Water hoses plug into the back of an autoclave, and each needs a fixed connection through the cabinet wall.

- Outside: a hose end with a G1/2 male thread, tightened by hand or spanner.
- Wall: 1.2 mm stainless sheet with a round 20.5 mm hole.
- Inside: a stainless pipe, 10 mm outside and 7 mm inside, that ends 24 mm behind the wall's outer face. It is joined for good and must not twist when a hose is tightened.
- Fittings sit 55 mm apart, one above the other. Keep within 80 mm outside the wall.
- It carries tap water at up to 5 bar, or warm condensate.
- We need 1200 a year.

Everything here is round except the spanner's grip, so it is a lathe part. I choose 316L, which welds to the stainless pipe and stands condensate.

The outer end has a G1/2 inside thread 13 mm deep. A nose of 27 mm leaves 3 mm of wall outside the thread. Behind it, a hexagon 30 mm across flats and 10 mm thick bears on the wall and takes a spanner, so tightening a hose does not wring the pipe.

The shank is threaded M20 × 1.5, passes the 20.5 mm hole and takes a thin nut from inside. It is 34 mm long. Its last 10 mm are bored out to 10.2 mm, +0.1/0, so the pipe stops on a shoulder exactly 24 mm in and is welded at the rim. The water way between is 8 mm, no narrower than the pipe.

A 10 mm bore leaves the 10 mm pipe no clearance, and a pipe 0.1 mm over size, which is within the usual tolerance, does not go in. The 10.2 mm bore leaves even that pipe at least 0.1 mm.

A relief under the hexagon lets the nut's thread run out cleanly.

CAD program (build123d, mm):

```python
"""Port."""

from math import radians, sin, tan
from build123d import *

SHANK = 34
G12 = (20.96, 1.814)
PIPE_D = 10
SOCKET_D = PIPE_D + 0.2  # +0.1/0, so that a pipe 0.1 over size goes in
SOCKET_DEPTH = 10
PORT_Y = SHANK - SOCKET_DEPTH


def rounded(points, closed=False):
    """A wire through (corner, radius) pairs."""
    runs = []
    for k, (b, r) in enumerate(points):
        if not r:
            runs.append([b])
            continue
        u, v = (points[k - 1][0] - b).normalized(), (points[(k + 1) % len(points)][0] - b).normalized()
        half = radians(u.get_angle(v)) / 2
        runs.append([b + u * r / tan(half), b + (u + v).normalized() * r * (1 / sin(half) - 1), b + v * r / tan(half)])
    edges = []
    for run, after in zip(runs, runs[1:] + runs[:closed]):
        edges += [Edge.make_three_point_arc(*run)] if len(run) > 1 else []
        edges.append(Edge.make_line(run[-1], after[0]))
    return Wire(edges)


def outline(points):
    """A face inside corners (x, y) or (x, y, radius)."""
    face = Face(rounded([(Vector(p[:2]), sum(p[2:])) for p in points], True))
    return face if face.normal_at().Z > 0 else outline(points[::-1])


def turned(points):
    with BuildPart() as p:
        with BuildSketch(Plane.XZ):
            add(outline(points))
        revolve()
    return p.part


PORT_NOSE = [(13.5, 10), (13.5, 25), (12.5, 26)]
thread = 20
flats = 30
nose = PORT_NOSE
inside = [(G12[0] / 2, 26), (G12[0] / 2, 13), (9.55, 13), (9.55, 8), (4, 8)]

r, passage = thread / 2, inside[-1][0]
shank = [(passage, -PORT_Y), (SOCKET_D / 2, -PORT_Y), (SOCKET_D / 2, -SHANK), (r - 1, -SHANK), (r, 1 - SHANK), (r, -3), (r - 1.1, -3), (r - 1.1, 0)]
with BuildPart() as p:
    add(turned(shank + [(flats, 0), (flats, nose[0][1])] + nose + inside))
    with BuildSketch():
        RegularPolygon(flats / 2, 6, major_radius=False)
    extrude(amount=SHANK, both=True, mode=Mode.INTERSECT)

result = p.part
```
